One robot arm link has two side plates; this is the right one, 25 a year. Datum: shoulder pin, x along the arm, y up, in mm.

- Shoulder pin at (0, 0), elbow pin at (485, 0): each in a flanged bush, 23 outside, flange 1.5 thick.
- Elbow cylinder's 16 pin at (27, 56): 4.7 kN on this plate.
- Lift cylinder's stub at (490, 95): 20 spigot, 46 flange with four M5 screws on a 35 circle. It carries 2.5 kN, centred 35 outside the plate.
- Two M4 cross ties at (85, −11) and (155, −11).
- A 6 thick aluminium web joins the plates along their lower edge, x 95 to 440.

The inner face lies 26.8 from the arm's middle, and the turret's cheek begins at 38.6; a bush flange goes between. Pins must line up with the opposite plate. Used outdoors.

Between inner face and cheek there are 11.8 mm, and the bush's flange takes 1.5. That leaves room for 10 mm plate with 0.3 mm of play. I use 6061-T6, which welds to the web, and cut the outline by laser.

The lift cylinder is the hard case, because it pulls outside the plate. 2.5 kN at 40 mm from the plate's middle is 100 N m. The pull runs nearly along the arm, so this twists the 60 mm wide neck under the stub. If the neck takes all of it, the shear stress is about 56 MPa, and 6061-T6 yields at about 140 MPa in shear. The head therefore reaches 24 mm round the stub, which also seats its flange. The elbow cylinder's pin bears with 4,700 / (16 × 10) = 29 MPa and keeps 9 mm of metal round it.

The lower edge runs straight at y −24, for the web. The bores are reamed together with the other plate's after welding, since welding would shift them.

CAD program (build123d, mm):

```python
"""Right arm plate."""

import math
from build123d import *

PIVOT_D = 20
BUSH_D = 23
EYE_PIN = 16
PRESS = 0.03
ARM_L = 485
ARM_T = 10
ARM_UNDER = -24
LIFT_EYE, FOLD_FOOT = (490, 95), (27, 56)  # cylinder pins, along and above the lower arm
ARM_TIES = ((85, -11), (155, -11))
STUB_CIRCLE = 35
CLEAR = {3: 3.4, 4: 4.5, 5: 5.5, 6: 6.6, 8: 9, 10: 11}
HANGING = (Align.CENTER, Align.CENTER, Align.MAX)


def polar(r, angle, about=(0, 0)):
    return (about[0] + r * math.cos(math.radians(angle)), about[1] + r * math.sin(math.radians(angle)))


def circle_of(d, count, first=0, about=(0, 0)):
    return [polar(d / 2, first + 360 * k / count, about) for k in range(count)]


def rounded(*corners):
    """A flat outline through corners (x, y) or (x, y, radius)."""
    turns = []
    for before, corner, after in zip(corners[-1:] + corners[:-1], corners, corners[1:] + corners[:1]):
        p, radius = Vector(*corner[:2]), corner[2] if len(corner) > 2 else 0
        a, b = (Vector(*before[:2]) - p).normalized(), (Vector(*after[:2]) - p).normalized()
        half = math.radians(a.get_angle(b)) / 2
        turns.append([p + a * radius / math.tan(half), p + (a + b).normalized() * (radius / math.sin(half) - radius), p + b * radius / math.tan(half)] if radius else [p])
    edges = []
    for this, following in zip(turns, turns[1:] + turns[:1]):
        edges += [Edge.make_three_point_arc(*this)] if len(this) > 1 else []
        edges += [Edge.make_line(this[-1], following[0])] if (this[-1] - following[0]).length > 1e-6 else []
    face = Face(Wire(edges))
    return face if face.normal_at().Z > 0 else -face


def drill(d, depth):
    Cylinder(d / 2, depth, align=HANGING, mode=Mode.SUBTRACT)


clips = ()

u, n = LIFT_EYE
head = [(ARM_L + 26, ARM_UNDER, 24), (u + 24, n + 24, 24), (u - 19, n + 24, 24), (u - 44, 64, 30)]
foot = [(72, 28, 25), (FOLD_FOOT[0] + 17, FOLD_FOOT[1] + 17, 15), (FOLD_FOOT[0] - 18, FOLD_FOOT[1] + 17, 15), (-21, 6, 22), (-21, ARM_UNDER, 21)]
with BuildPart() as plate:
    with BuildSketch():
        add(rounded(*head, *foot))
    extrude(amount=ARM_T)
    with Locations((0, 0, ARM_T), (ARM_L, 0, ARM_T)):
        drill(BUSH_D - PRESS, ARM_T)
    with Locations((*FOLD_FOOT, ARM_T)):
        drill(EYE_PIN, ARM_T)
    with Locations((u, n, ARM_T)):
        drill(PIVOT_D, ARM_T)
        with Locations(*circle_of(STUB_CIRCLE, 4, 45)):
            drill(5, ARM_T)
    with Locations(*[(*p, ARM_T) for p in ARM_TIES]):
        drill(CLEAR[4], ARM_T)
    for p in clips:
        with Locations((*p, ARM_T)):
            drill(3, ARM_T)

result = plate.part
```
